- Joins two like drives of a robot's wrist at right angles: it stands on the first and carries the second.
- Datum: the second drive's axis is z, from its output face. The first drive's face lies at y = -27, its axis crossing at z = 21.5.
- First drive's output: a 24 mm hub that may be gripped 1 mm deep, with four M3 threads on a 17 mm circle at 45 degrees. A loom, bundled 3.3 mm across, comes out of its centre.
- Second drive: shoulder at z = 21.5, then a 30.95 mm tail to z = 43, with M3 threads at z = 38, every 90 degrees. The loom needs the space behind it up to z = 50, and a way there past the tail.
- A cover is screwed on with M3 at x = ±14, y = -19, z = 34.5 and 43.
- Load: 13.6 N m of twist, about 9.5 N m of bending at the first drive.
- Four a year.

The first drive's face is only 27 mm from the second drive's axis, so there is no room for a bracket and a separate ring. I mill foot and barrel from one block of 7075 and anodise it black.

The barrel is 37 across on a 31 mm bore: 3 mm of wall, which sinks the heads of three M3 screws into the drive's tail. It is bored to z = 50 and closed by a 1.5 mm floor.

The foot is a disc 27 across and 4 thick, with a 1 mm rim over the hub. Half of it lies under the barrel. Two of its screws stand in the open; for the other two I drill 6 mm holes through the barrel, so they are tightened before the second drive goes in.

A 28 mm wide block joins foot and barrel and holds the cover's threads. The loom rises through a 7 mm hole in the foot into a 5 mm groove beside the bore, and so passes the tail.

The part in build123d (millimetres):

```python
"""Wrist socket."""

import math
from dataclasses import dataclass
from build123d import *

PILOT = 1
MAGNET_GAP = 0.4
BUSH_WALL = 0.8
LOOM_ROOM = 7


class WRIST:
    """Either wrist drive; z runs from its output face to its tail."""
    name, od, tail, hub, ring = "Wrist", 36, 31, 24, 37
    # The drag seal takes 0.026 N m of the motor's torque. Through 304 to 1 at 70 %, 8 N m ask 0.063 of its 0.075, and 2.5 A at 0.037 N m an ampere give 14.2.
    bolts, radial, ratio, rating = (17, 4, 3), (4, 3, 38), 304, (8, 13.6, 120)
    reducer, motor, ball, ball_ring, flat, sleeve, magnet_ring = (30, 1.5, 19), (25, 10, 2.5, 15, 11), (8, 12, 3.5), 9.4, 3.6, 4.5, (9, 2)
    step, stack0, stack1, shield, rear_ball, floor, board, centre = 21.5, 22.5, 32.5, 35.5, 36.5, 40, 43, 21.5
    magnet, room = board - MAGNET_GAP - magnet_ring[1], board + LOOM_ROOM
    back = room + 1.5
    board_d, board_bore, board_pcd, board_hole = 30, sleeve + 2 * BUSH_WALL, 24, 2.2
    foot, foot_t = 27, 4


X, Y, Z = Vector(1, 0, 0), Vector(0, 1, 0), Vector(0, 0, 1)
CUT = Mode.SUBTRACT
FLIP = Rot(180, 0, 0)
PITCH = {2: 0.4, 2.5: 0.45, 3: 0.5, 4: 0.7, 5: 0.8, 6: 1, 8: 1.25, 10: 1.5}
CLEARANCE = {2: 2.4, 2.5: 2.9, 3: 3.4, 4: 4.5, 5: 5.5, 6: 6.6, 8: 9, 10: 11}
SIDES = (-1, 1)


def polar(r, angle):
    return r * math.cos(math.radians(angle)), r * math.sin(math.radians(angle))


def facing(way, *points):
    """Places on a face whose outward normal is way."""
    return [Location(Plane(p, z_dir=way)) for p in points]


def frame(origin, x, z):
    return Location(Plane(origin, x_dir=x, z_dir=z))


def bolt_circle(pcd, count, start=0, on=Pos()):
    return [on * Pos(*polar(pcd / 2, start + k * 360 / count)) for k in range(count)]


def round_about(d, z, angles, on=Pos()):
    """Places on a cylinder, facing outward."""
    return [on * Rot(0, 0, a) * Pos(d / 2, 0, z) * Rot(0, 90, 0) for a in angles]


@dataclass
class Holes:
    """Like holes; each runs along -z of its place."""
    places: list
    d: float
    depth: float
    tap: float = 0
    tap_depth: float = 0
    sink: float = 0
    counterbore: tuple = (0, 0)
    end: str = "through"  # or "point", "flat"
    ream: bool = False

    def seats(self):
        return [p * Pos(0, 0, -self.counterbore[1]) for p in self.places]


def tapped(places, m, depth, blind=False):
    return Holes(places, round(m - PITCH[m], 2), depth + blind * 2 * PITCH[m], m, depth, end="point" if blind else "through")


def clear(places, m, depth, **more):
    return Holes(places, CLEARANCE[m], depth, **more)


def countersunk(places, m, depth):
    return clear(places, m, depth, sink=round(2.24 * m, 2))


def drill(holes):
    for h in holes:
        r, (wide, sunk) = h.d / 2, h.counterbore
        mouth = ([(h.sink / 2 + 0.2, 0.2), (r, r - h.sink / 2)] if h.sink else [(wide / 2, 0), (wide / 2, -sunk), (r, -sunk)] if wide
                 else [(h.tap / 2, 0), (h.tap / 2, -h.tap_depth), (r, -h.tap_depth)] if h.tap else [(r, 0)])
        wall = mouth[:-1] if h.tap_depth == h.depth else [*mouth, (r, -h.depth)]
        section = Plane.XZ * outline((0, wall[0][1]), *wall, (0, -h.depth - (h.end == "point") * r / math.tan(math.radians(59))))
        with Locations(*h.places):
            add(Solid.revolve(section, 360, Axis.Z), mode=CUT)


def outline(*corners):
    """A face through corners (u, v) or (u, v, radius)."""
    spots, ends = [Vector(*c[:2]) for c in corners], []
    for k, (corner, at) in enumerate(zip(corners, spots)):
        if len(corner) == 2:
            ends.append((at, None, at))
            continue
        a, b = (spots[k - 1] - at).normalized(), (spots[(k + 1) % len(spots)] - at).normalized()
        half = math.acos(a.dot(b)) / 2
        ends.append((at + a * corner[2] / math.tan(half), at + (a + b).normalized() * corner[2] * (1 / math.sin(half) - 1), at + b * corner[2] / math.tan(half)))
    return closed(ends)


def closed(arcs):
    edges = []
    for (start, middle, end), following in zip(arcs, arcs[1:] + arcs[:1]):
        if middle is not None:
            edges.append(Edge.make_three_point_arc(start, middle, end))
        if (following[0] - end).length > 1e-6:
            edges.append(Edge.make_line(end, following[0]))
    return Face(Wire(edges))


PLANES = {"x": (Plane.YZ, X), "y": (Plane.XZ, Y), "z": (Plane.XY, Z)}


def pad(sketch, axis, start, end, mode=Mode.ADD):
    """Extrudes a sketch along an axis; its u and v are the other two, in the order x, y, z."""
    plane, way = PLANES[axis]
    extrude(Pos(way * start) * (plane * sketch), amount=end - start, dir=way, mode=mode)


def boss(d, axis, start, end, at=(0, 0), mode=Mode.ADD):
    pad(Pos(*at) * Face(Wire.make_circle(d / 2)), axis, start, end, mode)


def rectangle(u0, u1, v0, v1, r=0):
    return outline(*[(u, v, r) if r else (u, v) for u, v in ((u0, v0), (u1, v0), (u1, v1), (u0, v1))])


def output_bolts(d, on=FLIP):
    return bolt_circle(d.bolts[0], d.bolts[1], 180 / d.bolts[1], on)


def tail_angles(d):
    return [90 + k * 360 / d.radial[0] for k in range(d.radial[0])]


def tail_screws(d, outside, angles=None, on=Pos()):
    """The holes of a socket for the screws that go into a drive's tail."""
    return countersunk(round_about(outside, d.radial[2], angles or tail_angles(d), on), d.radial[1], (outside - d.tail) / 2 + 1)


def cable_groove(d, size, angle, overlap=0.5):
    """A hole beside the seat, from its mouth to the room behind the board."""
    return Holes([Pos(*polar(d.tail / 2 + size / 2 - overlap, angle), d.step) * FLIP], size, d.room - d.step, end="flat")


def foot_face(d, foot, up=0):
    """Where a socket's foot stands on the drive before it, facing the socket's barrel."""
    return frame((0, up - foot, d.centre), X, Y)


def foot_holes(d, foot, thick, outside, head):
    """Two screws stand in the open; the other two are reached through the barrel."""
    reach = foot - thick + outside / 2
    return [clear(output_bolts(d, foot_face(d, foot) * FLIP), d.bolts[2], thick),
            Holes([p for p in output_bolts(d, foot_face(d, foot, thick + reach)) if p.position.Z > d.centre], head, reach, end="flat")]


WRIST_NECK, CUFF_SCREWS = 14, [(13, 8), (21.5, 8)]  # the cover's screws: behind the first drive's axis, and above its face
WRIST_SOCKET_HOLES = [tail_screws(WRIST, WRIST.ring, (0, 90, 180)), *foot_holes(WRIST, WRIST.foot, WRIST.foot_t, WRIST.ring, 6), cable_groove(WRIST, 5, 270),
                      Holes([foot_face(WRIST, WRIST.foot) * FLIP], 7, 11, end="flat"),
                      tapped([p for s in SIDES for p in facing(X * s, *[(s * WRIST_NECK, up - WRIST.foot, WRIST.centre + back) for back, up in CUFF_SCREWS])], 3, 6, blind=True)]

d = WRIST
with BuildPart() as socket:
    with BuildSketch(Plane.XY.offset(d.step)) as barrel:
        Circle(d.ring / 2)
        add(rectangle(-WRIST_NECK, WRIST_NECK, d.foot_t - d.foot, 0))
        fillet(barrel.vertices().filter_by(lambda v: -16 < v.Y < -10), 6)
    extrude(amount=d.back - d.step)
    boss(d.hub + 3, "y", -d.foot - PILOT, d.foot_t - d.foot, (0, d.centre))
    boss(d.hub, "y", -d.foot - PILOT, -d.foot, (0, d.centre), CUT)
    boss(d.tail, "z", d.step, d.room, mode=CUT)
    drill(WRIST_SOCKET_HOLES)

result = socket.part
```
